A robot arm's gripper is kept nearly level by a passive link between two parallel pins 160 mm apart. Each pin is an M3 screw with a brass bush 4.95 mm in diameter and 4.3 mm long; a 12 mm flange guides one side of the link and a 7.5 mm nut collar the other. The link swings about 50°, and the arm's load pulls it with about 11 N when a can is picked up and about 50 N if the arm jams. A flat lead of three 1.2 mm wires has to be tied to it about a third of the way up. It is used indoors in schools, at 100 robots a year.

Pure tension between two pins needs only a straight strip. I print it flat in yellow PLA, solid, so that the beads run along the pull.

At 4 mm it has 0.3 mm of float on the 4.3 mm bushes. Both eyes are reamed to 5 mm, because a hole as printed is too rough and uncertain for 0.05 mm of play.

The strip is 16 mm wide, which gives the 12 mm flanges a full face to run on. A 134 x 5 mm slot leaves two 5.5 mm rails, and the cable tie passes through it. In a jam the rails see about 50/(2 × 5.5 × 4) = 1.1 MPa. The 3.5 mm of plastic beyond each eye shears at 50/(2 × 3.5 × 4) = 1.8 MPa. Both are small for PLA.

The edges of one face, the slot's included, are rounded by 0.8 mm; the other stays flat for the print bed.

CAD program (CadQuery, mm):

```python
"""Rear link."""

import cadquery as cq

LEAD_IN = 0.3
PIVOT_HOLE = 5
LINK_T = 4
REAR_LINK_L, REAR_LINK_W, REAR_LINK_END, REAR_SLOT_L, REAR_SLOT_W, REAR_LINK_EDGE = 160, 16, 6, 134, 5, 0.8

slot = (
    cq.Workplane("XY", origin=(REAR_LINK_L / 2, 0, 0))
    .rect(REAR_SLOT_L, REAR_SLOT_W)
    .extrude(LINK_T)
    .edges("|Z")
    .fillet(1.5)
)

link = (
    cq.Workplane("XY", origin=(REAR_LINK_L / 2, 0, 0))
    .rect(REAR_LINK_L + 2 * REAR_LINK_END, REAR_LINK_W)
    .extrude(LINK_T)
    .edges("|Z")
    .fillet(REAR_LINK_END + 1)
    .cut(slot)
    .faces(">Z")
    .edges()
    .fillet(REAR_LINK_EDGE)
    .faces(">Z")
    .workplane(origin=(0, 0, LINK_T))
    .pushPoints([(0, 0), (REAR_LINK_L, 0)])
    .cskHole(PIVOT_HOLE, PIVOT_HOLE + 2 * LEAD_IN, 90)
)

result = link
```
